The cage is the rotor's electrical circuit in a four-pole, 50 Hz induction motor, and it is formed inside a laminated core 62.4 mm across, 72 mm long, with a 20 mm bore. Taking the core's front end as datum, there is free room for 33 mm in front of it and 25 mm beyond its rear end, inside coil ends of 67 mm bore. The shaft there is 19 mm across. The iron between the cage's conductors must stay at least 4.5 mm wide to carry the flux. The stator has 24 slots, and the motor should start without cogging. Slip at 2.56 N m should stay below 10 %. The foundry supplies aluminium casting alloys but no pure aluminium. 1,000 cages are cast a year.

Casting the cage straight into the preheated core joins bars and rings without brazing. With no pure aluminium to be had, it is A356, gravity die cast. That alloy has only 39 % of copper's conductivity, so section makes up for it.

There are 18 bars of about 40 mm² between iron teeth 4.6 mm wide. They taper to 2.6 mm at the inner edge, still thick enough to fill. The end rings are 10 mm high, from 30 to 62 mm diameter, or 155 mm². A ring carries about 1.5 times a bar's current, so its current density stays well under the bar's. The slip is estimated at 8.6 %, still to be tested.

The bars twist by 15 degrees over the core's length. That is one stator slot, so no bar lines up with a slot mouth along its whole length, which counters cogging.

The model, in FreeCAD:

```python
"""Rotor cage."""

import FreeCAD as App
import Part
from FreeCAD import Vector
from math import pi, sin, cos, tan

EDGE = 0.5                                  # draft of the end rings' sides, over their whole height
CORE_L = 72
BARS = 18
BAR_R = (20.6, 30.4)
ROTOR_TOOTH = 4.7                           # square to a slot's middle line; 4.63 across the tooth itself
SKEW = 15
END_RING = (15, 31, 10)


def slots(count, radii, tooth):
    """A lamination's slots between teeth of even width."""
    half = lambda r: r * tan(pi / count) - tooth / 2
    inner, outer = radii
    radius = round(half(outer) * 0.64, 1)
    slope = pi / count
    setback = radius / tan(pi / 4 - slope / 2)
    x, y = outer - radius, half(outer) - setback    # centre of the upper corner's arc
    middle = pi / 4 + slope / 2

    flank = Vector(outer - setback * cos(slope), half(outer) - setback * sin(slope), 0)
    corner = Vector(x + radius * cos(middle), y + radius * sin(middle), 0)
    top = Vector(outer, y, 0)
    root = Vector(inner, half(inner), 0)
    low = lambda p: Vector(p.x, -p.y, 0)

    slot = Part.Wire([
        Part.makeLine(low(root), low(flank)),
        Part.Arc(low(flank), low(corner), low(top)).toShape(),
        Part.makeLine(low(top), top),
        Part.Arc(top, corner, flank).toShape(),
        Part.makeLine(flank, root),
        Part.makeLine(root, low(root)),
    ])
    return [slot.rotated(Vector(0, 0, 0), Vector(0, 0, 1), (180 + 360 * i) / count) for i in range(count)]


def rotor_bars():
    """The cage's bars, skewed by one stator slot."""
    spine = Part.Wire([Part.makeLine(Vector(0, 0, 0), Vector(0, 0, CORE_L))])
    helix = Part.Wire(Part.makeHelix(360 / SKEW * CORE_L, CORE_L, 1).Edges)
    bars = []
    for slot in slots(BARS, BAR_R, ROTOR_TOOTH):
        sweep = Part.BRepOffsetAPI.MakePipeShell(spine)
        sweep.setAuxiliarySpine(helix, True, 0)
        sweep.add(slot)
        sweep.build()
        sweep.makeSolid()
        bars.append(sweep.shape())
    return bars


inner, outer, high = END_RING
rings = []
for face, way in ((0, -1), (CORE_L, 1)):
    base, axis = Vector(0, 0, face), Vector(0, 0, way)
    ring = Part.makeCone(outer, outer - EDGE, high, base, axis)
    rings.append(ring.cut(Part.makeCone(inner, inner + EDGE, high, base, axis)))

cage = rings[0].multiFuse(rings[1:] + rotor_bars())

result = cage
Part.show(result)
```
